The motor of our microcentrifuge stands on rubber so that an uneven rotor can shake without moving the bench. This part joins the motor to the rubber. We need 3,000 a year.

All positions are from the motor's axis. The motor's flat end is 57 mm across, with four M4 threads, 7 mm deep, on a 40 mm circle at 45 degrees to the front. Three rubber mounts, 15 mm across, stand below on a 35 mm radius, one of them at the front. Each has an M4 stud 10 mm long pointing up, which must also take a 5 mm lock nut.

Tubes that differ by 0.1 g pull sideways with 12 N, 55 mm above the part, 250 times a second.

A solenoid stands 46.5 mm in front of the axis; keep 3 mm from it. Cooling air rises past the motor. Water may drip on the part.

Everything it joins lies in two parallel planes, so a flat plate will do: S235, laser-cut, tumbled and zinc-plated against drips.

It's a 57 mm disc, the size of the motor's end, with three lobes of 8 mm radius over the mounts. A full disc out to the mounts would stand in the cooling air. The front lobe ends 43 mm from the axis, 3.5 mm short of the solenoid. Fillets of 4 mm keep the lobes' necks 14 mm wide.

The 12 N pull tips the motor with 12 x 55 = 660 N mm, so one mount sees 660 / (1.5 x 35) = 13 N. At the neck, 4.5 mm from the stud, that bends the plate with only about 3 MPa. Strength therefore doesn't decide the 3 mm. It keeps the plate far stiffer than the rubber, and with the 5 mm nut it still fits the 10 mm stud.

A 20 mm hole lies in the middle.

The model, in OpenSCAD:

```openscad
// Motor plate.

$fn = 96;

MOUNT_R = 35;
MOUNT_D = 15;
PLATE_T = 3;
MOTOR_D = 57;
MOTOR_PCD = 40;
MOUNTS = [for (a = [0, 120, 240]) [MOUNT_R * sin(a), -MOUNT_R * cos(a)]];
MOTOR_SCREWS = [for (a = [45, 135, 225, 315]) MOTOR_PCD / 2 * [cos(a), sin(a)]];

module motor_plate_outline() {
    difference() {
        // 4 mm fillets where the mount ears meet the motor disc
        offset(r = -4) offset(delta = 4)
            union() {
                circle(d = MOTOR_D);
                for (p = MOUNTS)
                    translate(p) circle(MOUNT_D / 2 + 0.5);
            }
        circle(10);
        for (p = concat(MOUNTS, MOTOR_SCREWS))
            translate(p) circle(2.25);
    }
}

linear_extrude(PLATE_T) motor_plate_outline();
```
